The front end of a servo motor carries the shaft's main bearing and bolts the motor to a machine. Distances run from the mounting face, positive into the motor; x and y start at the shaft axis.

- Machine: 86 mm square face, 80 H7 bore, four M6 screws on a 100 mm circle at 45°, with 10 mm heads on the motor's side.
- Bearing: 47 mm outside, 14 wide (+0/−0.12), from +1 to +15, held both ways. A flat 66 mm plate behind it takes three M3 screws on a 56 mm circle.
- Shaft: 20 mm in the bearing. Its circlip, in front of the inner ring from −0.2 to +1, sweeps 27 mm and must turn free.
- Optional seal: 30 × 5, from −7 to −2, fitted from the front.
- Housing: face at +10.5, bore 78 H6, sealed by 1.5 mm cord. Four M5 × 14 screws at (±38, ±24) enter its threads from the front; their heads, 8.5 × 5, stay below the mounting face.
- Load: 600 N radial and 180 N axial at the bearing, 9 N m about the axis, at 95 °C.
- 12,000 a year.

Hub, ribs, ears and notches lie at many levels, so I die-cast the flange in A380 and turn only the faces that locate. The bearing seat is 47.005 mm across and 13.8 deep. With ±0.05 on that depth, even the narrowest ring stands 0.03 mm proud, so the plate always clamps the ring and never just the hub.

The ears are 8 mm thick and cut back behind the land for the housing, which leaves at least 1 mm round each M6 head. The M5 heads sit in open side notches with their seats at +6.2, so they end 1.2 mm below the mounting face and still have 4.3 mm of metal under them.

The spigot is 77.97 mm across. Its groove, 1.135 deep, squeezes the cord by 22 %. Between hub and spigot the casting is cored out to a 3 mm web with six ribs, which carry the bearing load outward without a thick section that would turn porous.

CAD program (FreeCAD, mm):

```python
"""Front flange."""

import math
import FreeCAD as App
import Part
from FreeCAD import Vector

SQUARE = 86
HALF = SQUARE / 2
BOSS_Z = -7
PILOT_Z = -3
EAR_Z = 8
HOUSING_Z = 10.5
STOCK = 0.6  # left on the castings for turning
DRAFT, CORE_DRAFT = 1.2, 3
LEAD_IN = 0.4
PILOT_D, BOLT_CIRCLE, BOLT_HOLE, BOSS_D, FLANGE_CORNER_D = 79.985, 100, 6.6, 34, 112
SEAL_D = 30
SEAL_W = 5
SEAL_LIP_D = 27
CORNERS = [(-1, 1), (-1, -1), (1, 1), (1, -1)]
BODY_SCREWS = [(sx * 38, sy * 24) for sx, sy in CORNERS]
NOTCH_W = 9.2
FRONT_NOTCH_Z = 6.2
SHOULDER_Y, WALL_X, RIB_X, RIB_DROP, RECESS_R = 28.3, 28, 23, 2.5, 6.5
STATOR_D = 78
SPIGOT_PLAY = 0.03
SKIRT_D = 72.3
GLAND_DEPTH = 1.15
GLAND_W = 2
GLAND_AT = 0.8
FRONT_BEARING = (20, 47, 14, 28.6)
FRONT_BEARING_Z = 1
KEEPER_Z = FRONT_BEARING_Z + FRONT_BEARING[2]
HUB_FACE_Z = KEEPER_Z - 0.2  # the outer ring stands proud by more than its width tolerance (ISO 492), so that the keeper always clamps it
FRONT_SEAT_D = 47.005
FRONT_HUB_D, RELIEF_D, RELIEF_Z, FLANGE_WEB_Z = 54, 40, -0.8, 3
POCKET_RADII, RIB_T, RIB_Z, RIBS = (28.5, 36), 2.5, 10, 6
KEEPER_R = 28
KEEPER_SCREWS = 3
KEEPER_THREAD = 7.5
FLANGE_CORE = [(15, 40.5, 0.8), (26.8, 31.2, 1), (26.8, 39.3, 1)]  # pockets that keep the corners' walls even


def lean(height, angle=DRAFT):
    return height * math.tan(math.radians(angle))


def outline(points, z=0):
    """A closed wire through (x, y) or (x, y, corner radius)."""
    corners = []
    for before, point, after in zip(points[-1:] + points[:-1], points, points[1:] + points[:1]):
        p = Vector(point[0], point[1], z)
        if len(point) == 2:
            corners.append([p])
            continue
        radius = point[2]
        u = (Vector(before[0], before[1], z) - p).normalize()
        v = (Vector(after[0], after[1], z) - p).normalize()
        half = u.getAngle(v) / 2
        middle = (u + v).normalize() * (radius / math.sin(half) - radius)
        reach = radius / math.tan(half)
        corners.append([p + u * reach, p + middle, p + v * reach])
    edges = []
    for corner, following in zip(corners, corners[1:] + corners[:1]):
        if len(corner) == 3:
            edges.append(Part.Arc(*corner).toShape())
        edges.append(Part.LineSegment(corner[-1], following[0]).toShape())
    return Part.Wire(edges)


def drafted(points, z, height, angle=DRAFT):
    """A prism that stands on the outline at z and narrows by the angle."""
    area = sum(a[0] * b[1] - b[0] * a[1] for a, b in zip(points, points[1:] + points[:1]))
    side = math.copysign(1, area)
    grow = -lean(abs(height), angle)
    far = []
    for before, p, after in zip(points[-1:] + points[:-1], points, points[1:] + points[:1]):
        u = Vector(p[0] - before[0], p[1] - before[1], 0).normalize()
        v = Vector(after[0] - p[0], after[1] - p[1], 0).normalize()
        m, n = Vector(u.y, -u.x, 0) * side, Vector(v.y, -v.x, 0) * side
        move = (m + n) * (grow / (1 + m.dot(n)))
        far.append((p[0] + move.x, p[1] + move.y, *[r + grow for r in p[2:]]))
    return Part.makeLoft([outline(points, z), outline(far, z + height)], True, True)


def revolved(*points):
    """A round piece, its half given as (radius, z) or (radius, z, corner radius)."""
    half = Part.Face(outline(list(points))).rotated(Vector(0, 0, 0), Vector(1, 0, 0), 90)
    return half.revolve(Vector(0, 0, 0), Vector(0, 0, 1), 360)


def around(shape, count, start=0):
    """Copies of the shape, evenly spaced around the Z axis."""
    return [shape.rotated(Vector(0, 0, 0), Vector(0, 0, 1), start + i * 360 / count) for i in range(count)]


def gland(bore, face, way):
    """The O-ring's groove in a spigot that stands on that face."""
    floor, near, far = bore / 2 - GLAND_DEPTH, face + way * GLAND_AT, face + way * (GLAND_AT + GLAND_W)
    return revolved((floor, near), (bore / 2, near), (bore / 2, far), (floor, far))


def notches(z, height):
    """The four U-shaped notches for the body screws' heads."""
    solids = []
    for x, y in BODY_SCREWS:
        wires = []
        for r, level in [(NOTCH_W / 2, z), (NOTCH_W / 2 + lean(abs(height)), z + height)]:
            end = x + math.copysign(10, x)
            a, b = Vector(x, y + r, level), Vector(x, y - r, level)
            arc = Part.Arc(a, Vector(x - math.copysign(r, x), y, level), b).toShape()
            sides = Part.makePolygon([b, Vector(end, y - r, level), Vector(end, y + r, level), a])
            wires.append(Part.Wire([arc] + sides.Edges))
        solids.append(Part.makeLoft(wires, True, True))
    return solids


def pocket(z, grow=0):
    """The outline of a pocket between two ribs, in the pilot's face."""
    inner, outer, side, r = POCKET_RADII[0] - grow, POCKET_RADII[1] + grow, 2.5 - grow, 2 + grow
    cos30, sin30 = math.cos(math.radians(30)), math.sin(math.radians(30))
    cos60, sin60 = sin30, cos30

    def corner(rim, way):
        distance = rim - way * r
        angle = math.asin((side + r) / distance)
        radial = Vector(math.cos(angle), math.sin(angle), 0)
        centre = radial * distance + Vector(0, 0, z)
        to_rib, to_rim = Vector(0, -1, 0), radial * way
        return [centre + to_rib * r, centre + (to_rib + to_rim).normalize() * r, centre + to_rim * r]

    def opposite(points):
        return [Vector(p.x * cos60 + p.y * sin60, p.x * sin60 - p.y * cos60, p.z) for p in points]

    a, b = corner(outer, 1), corner(inner, -1)
    d, e = opposite(a), opposite(b)
    return Part.Wire([
        Part.Arc(a[0], a[1], a[2]).toShape(),
        Part.Arc(a[2], Vector(outer * cos30, outer * sin30, z), d[2]).toShape(),
        Part.Arc(d[2], d[1], d[0]).toShape(),
        Part.LineSegment(d[0], e[0]).toShape(),
        Part.Arc(e[0], e[1], e[2]).toShape(),
        Part.Arc(e[2], Vector(inner * cos30, inner * sin30, z), b[2]).toShape(),
        Part.Arc(b[2], b[1], b[0]).toShape(),
        Part.LineSegment(b[0], a[0]).toShape(),
    ])


def flange_casting():
    front, back, hub_top = -STOCK, HOUSING_Z + STOCK, HUB_FACE_Z + STOCK
    pilot_face, boss_face = PILOT_Z - STOCK, BOSS_Z - STOCK
    hub, skirt, seat = FRONT_HUB_D / 2, SKIRT_D / 2, FRONT_SEAT_D / 2 - STOCK
    casting = drafted([(-HALF, -HALF), (HALF, -HALF), (HALF, HALF), (-HALF, HALF)], front, back - front)
    casting = casting.common(Part.makeCone(FLANGE_CORNER_D / 2, FLANGE_CORNER_D / 2 - lean(back - front), back - front, Vector(0, 0, front)))
    for sx, sy in CORNERS:  # the ears are thinner than the land for the housing
        corner = [(RIB_X - 4, HALF + 2), (WALL_X + 0.8, HALF - RIB_DROP + 0.4), (WALL_X + 0.8, SHOULDER_Y + 0.8, RECESS_R - 0.8), (HALF + 2, SHOULDER_Y + 0.8), (HALF + 2, HALF + 2)]
        casting = casting.cut(drafted([(sx * p[0], sy * p[1], *p[2:]) for p in corner], back, EAR_Z - back, CORE_DRAFT))
        casting = casting.cut(drafted([(sx * x, sy * y, r) for x, y, r in FLANGE_CORE], FLANGE_WEB_Z, back - FLANGE_WEB_Z, -CORE_DRAFT))
    bolt = Part.makeCone(BOLT_HOLE / 2 - 0.9, BOLT_HOLE / 2 - 0.4, EAR_Z - front, Vector(BOLT_CIRCLE / 2, 0, front))
    casting = casting.cut(around(bolt, 4, 45))
    casting = casting.fuse(revolved((0, boss_face), (BOSS_D / 2 + 0.4, boss_face), (BOSS_D / 2 + STOCK, pilot_face), (PILOT_D / 2 + 0.3, pilot_face), (PILOT_D / 2 + 0.45, front), (PILOT_D / 2 - 2, front), (PILOT_D / 2 - 2, back), (STATOR_D / 2 + STOCK, back), (STATOR_D / 2 + 0.4, hub_top), (0, hub_top))).removeSplitter()
    casting = casting.cut(notches(FRONT_NOTCH_Z, pilot_face - FRONT_NOTCH_Z))
    deep = lean(hub_top - FLANGE_WEB_Z, CORE_DRAFT)  # room behind the web
    casting = casting.cut(revolved((hub, hub_top), (hub + deep, FLANGE_WEB_Z, 1.5), (skirt + 0.1 - deep, FLANGE_WEB_Z, 1.5), (skirt + 0.1, hub_top)))
    near, far, half = hub - 1, skirt + 1, (RIB_T + 0.7) / 2
    rib = drafted([(near, -half), (far, -half), (far, half), (near, half)], FLANGE_WEB_Z, RIB_Z - FLANGE_WEB_Z, CORE_DRAFT)
    casting = casting.fuse(around(rib, RIBS)).removeSplitter()
    post = Part.makeCone(3.8, 3.2, hub_top - FLANGE_WEB_Z, Vector(KEEPER_R, 0, FLANGE_WEB_Z))
    casting = casting.fuse(around(post, KEEPER_SCREWS)).removeSplitter()
    # in the pilot's face
    pockets = Part.makeLoft([pocket(0), pocket(pilot_face, lean(-pilot_face, CORE_DRAFT))], True, True)
    casting = casting.cut(around(pockets, RIBS))
    casting = casting.cut(revolved((0, boss_face), (SEAL_D / 2 - 0.4, boss_face), (SEAL_D / 2 - 0.7, BOSS_Z + SEAL_W - STOCK), (SEAL_LIP_D / 2 - 0.5, BOSS_Z + SEAL_W - STOCK), (SEAL_LIP_D / 2 - 0.5, RELIEF_Z), (RELIEF_D / 2 - 0.2, RELIEF_Z, 0.8), (RELIEF_D / 2, FRONT_BEARING_Z + STOCK), (seat - 0.35, FRONT_BEARING_Z + STOCK, 0.8), (seat + 0.3, hub_top), (0, hub_top)))
    return casting.removeSplitter()


c, out, seat, spigot = LEAD_IN, FLANGE_CORNER_D, FRONT_SEAT_D / 2, (STATOR_D - SPIGOT_PLAY) / 2
flange = flange_casting()
flange = flange.cut(revolved((out, 0), (PILOT_D / 2, 0), (PILOT_D / 2, PILOT_Z + c), (PILOT_D / 2 - c, PILOT_Z), (BOSS_D / 2, PILOT_Z), (BOSS_D / 2, BOSS_Z + c), (BOSS_D / 2 - c, BOSS_Z), (0, BOSS_Z), (0, BOSS_Z - 2), (out, BOSS_Z - 2)))  # mounting face, pilot and boss
flange = flange.cut(revolved((out, HOUSING_Z), (spigot, HOUSING_Z), (spigot, HUB_FACE_Z - c), (spigot - c, HUB_FACE_Z), (0, HUB_FACE_Z), (0, HUB_FACE_Z + 2), (out, HUB_FACE_Z + 2)))  # spigot and keeper face
flange = flange.cut(gland(STATOR_D, HOUSING_Z, 1))
flange = flange.cut(revolved((0, BOSS_Z), (SEAL_D / 2 + c, BOSS_Z), (SEAL_D / 2, BOSS_Z + c), (SEAL_D / 2, BOSS_Z + SEAL_W), (SEAL_LIP_D / 2, BOSS_Z + SEAL_W), (SEAL_LIP_D / 2, FRONT_BEARING_Z), (seat, FRONT_BEARING_Z), (seat, HUB_FACE_Z - c), (seat + c, HUB_FACE_Z), (0, HUB_FACE_Z)))  # seal and bearing seats
flange = flange.cut(around(Part.makeCylinder(BOLT_HOLE / 2, 40, Vector(BOLT_CIRCLE / 2, 0, -20)), 4, 45))
flange = flange.cut([Part.makeCylinder(5.5 / 2, 40, Vector(x, y, -20)) for x, y in BODY_SCREWS])
for diameter, depth in [(3, KEEPER_THREAD), (2.5, KEEPER_THREAD + 2)]:  # M3
    hole = Part.makeCylinder(diameter / 2, depth, Vector(KEEPER_R, 0, HUB_FACE_Z - depth))
    flange = flange.cut(around(hole, KEEPER_SCREWS))

result = flange.removeSplitter()
Part.show(result)
```
